Equipment shelves hang on the side of a small tracked rig and must come off without tools once the bolts that lock pipe and shelf are out. Two of these arms carry each shelf, one at each end.

Measured from the axis of the pipe on which the arm hangs:
1. The pipe is 34.9 mm across and is drawn out lengthwise to free the shelf.
2. The deck's top is 50 mm below; its edge is 60 mm outward.
3. The shelf's flat end wall starts 82 mm outward and spans from 32 mm below to 31 mm above. Its bottom fold takes the lowest 5 mm.
4. An M8 locking bolt arrives parallel to the pipe, 33 mm outward and 15 mm up. Nothing behind the arm can hold a nut.
5. Shelf and load weigh 30 kg, centred 253 mm outward; allow three times that on rough ground.

Outdoor use. 400 a year.

The arm works as a hook and a heel. The pipe holds it down, and a heel 42 to 56 mm outward stands on the deck, just inside its edge. With 450 N per arm, the heel carries about 450 × 253 / 49 = 2.3 kN.

All the features lie in one plane, so it is a laser-cut plate of S235. The locking bolt sets the thickness: with nothing to hold a nut, the plate itself is tapped M8, and 7.94 mm gives one diameter of thread.

The outer end is 50 mm high and overlaps the shelf's wall by 53 mm for welding. Its lower edge stays 10 mm above the shelf's underside, clear of the fold. Where the wall begins, 450 × 171 = 77 N m on 3,300 mm³ gives 23 MPa.

The pipe hole is 35.4 mm, loose enough to draw a painted pipe, with at least 9 mm of plate round it.

The model, in CadQuery:

```python
"""Shelf arm. Hangs on the pipe at its origin, and bears on the deck's edge with its heel."""

import cadquery as cq
from cadquery.selectors import NearestToPointSelector

T8 = 7.94
SHELF_PIPE = (34.925, 2.5)
DECK_Z = 352
PIPE = (-287, 402)
LOCK = (-320, 417)

LOCK_HOLE, PIPE_H = (LOCK[0] - PIPE[0], LOCK[1] - PIPE[1]), PIPE[1] - DECK_Z

result = (
    cq.Workplane("XY")
    .polyline([(-135, -22), (-70, -22), (-56, -PIPE_H), (-42, -PIPE_H), (-34, -27), (27, -27), (27, 28), (-135, 28)])
    .close()
    .extrude(T8 / 2, both=True)
    .edges(NearestToPointSelector((-70, -22, 0)) + NearestToPointSelector((-34, -27, 0)))
    .fillet(6)
    .edges("|Z and <X")
    .fillet(4)
    .edges("|Z and >X")
    .fillet(20)
    .faces(">Z")
    .workplane(origin=(0, 0, 0))
    .hole(SHELF_PIPE[0] + 0.5)
    .pushPoints([LOCK_HOLE])
    .hole(8)
)
```
